A drone's landing legs are taken off for transport by hand, and this is the part that locks one in its socket. Measure from the socket's mouth, upward along the leg. The socket carries an M19 x 1 male thread from 0 to 8 mm, then a groove to 9.5 mm holding an O-ring of 17.5 x 1 mm. The leg is a 15 mm tube, topped by a shoulder 17.7 mm across whose underside lies at -3 mm when seated. Above the shoulder, a spigot reaches 16 mm into the socket. On one side, a horn carries the socket's thread on down to -2.5 mm, and lies in a flat on the shoulder. A soft band round the tube begins at -6.2 mm and keeps the part from sliding down. Landing bends the leg with 8 N m at the mouth. It must not shake loose, nor need a tool, in mud and rain. Build 600 a year.

This is a union nut. Its floor, 3 mm thick with a 15.2 mm hole for the tube, pulls the leg's shoulder up against the socket. When it is unscrewed, it pushes down on the soft band, but this grips the tube with only a few newtons and slips before it frees a muddy spigot. The thread also lets go after 8 to 10 mm, short of the spigot's 16 mm. The leg is therefore pulled out by hand, and the band slid back up if it has moved.

It is turned in 6061-T6 and anodised. The outside is 21.5 mm, and 22.3 mm over the knurl. The thinnest wall under load, 1.15 mm, is at the relief between thread and floor. If the ring took the full 8 N m there, on a section of 355 mm3, it would see 23 MPa; the leg's spigot in the socket shares the load.

Above the thread, the ring continues as a plain 19.15 mm skirt over the O-ring, which stands 19.5 mm across. The slight squeeze keeps dirt from the thread, and the drag stops the ring from shaking loose. The skirt's mouth opens to 19.7 mm so that it rides onto the rubber without cutting it. The lower end tapers to 19.5 mm.

Muddy fingers slip on a smooth outside: a pinch of 50 N at a friction of 0.1 turns such a ring with only 0.11 N m, which the O-ring's drag alone may use up. The ring therefore has a knurl of 0.8 mm pitch from 0 to 7 mm. It is straight, as the ring is only turned, and mud wipes out along the grooves. Their flanks slope at 45°, where the same friction holds 1.22 times the force that presses the finger in. If a third of the pinch bears on the flanks and the rest on the crests, the ring turns with 0.53 N m, about five times as much. The knurl is rolled on a 22 mm band before the ring is bored. It stands 0.4 mm proud and its grooves are 0.35 mm deep, so that it takes nothing from the wall.

The part in CadQuery (millimetres):

```python
"""Leg ring."""

import math

import cadquery as cq

LEG_D = 15
LEG_THREAD = 19
KNURL_D, KNURL_L, KNURLS, KNURL_CUT = 22.3, 7, 86, 0.5  # straight, 0.8 pitch; its grooves end outside the 21.5 wall
LEG_RING_OUT = [(19.5, -6), (21.5, -5), (21.5, 0), (21.7, 0), (KNURL_D, 0.3), (KNURL_D, KNURL_L - 0.3), (21.7, KNURL_L), (21.5, KNURL_L), (21.5, 9.4), (20.7, 9.8)]
LEG_RING_IN = [(LEG_D + 0.2, -6), (LEG_D + 0.2, -3), (LEG_THREAD, -3), (LEG_THREAD, 7.7), (LEG_THREAD + 0.15, 7.8), (LEG_THREAD + 0.15, 9.5), (LEG_THREAD + 0.7, 9.8)]
LEG_RING_RELIEF = (LEG_THREAD + 0.2, -3, 2)


def half_section(outside, inside):
    """The section of a turned piece, from its outer and inner profile."""
    points = [(d / 2, z) for d, z in [*outside, *reversed(inside)]]
    return cq.Workplane("XZ").polyline(points).close()


def groove_section(groove, open_to):
    d, z, width = groove
    return half_section([(d, z), (d, z + width)], [(open_to, z), (open_to, z + width)])


ring = half_section(LEG_RING_OUT, LEG_RING_IN).revolve(360, (0, 0, 0), (0, 1, 0))
ring = ring.cut(groove_section(LEG_RING_RELIEF, LEG_D).revolve(360, (0, 0, 0), (0, 1, 0)))

# the knurl's grooves
knurl = (
    cq.Workplane("XY", origin=(0, 0, -0.5))
    .polarArray(KNURL_D / 2, 0, 360, KNURLS)
    .polygon(4, KNURL_CUT * math.sqrt(2))
    .extrude(KNURL_L + 1)
)

result = ring.cut(knurl)
```
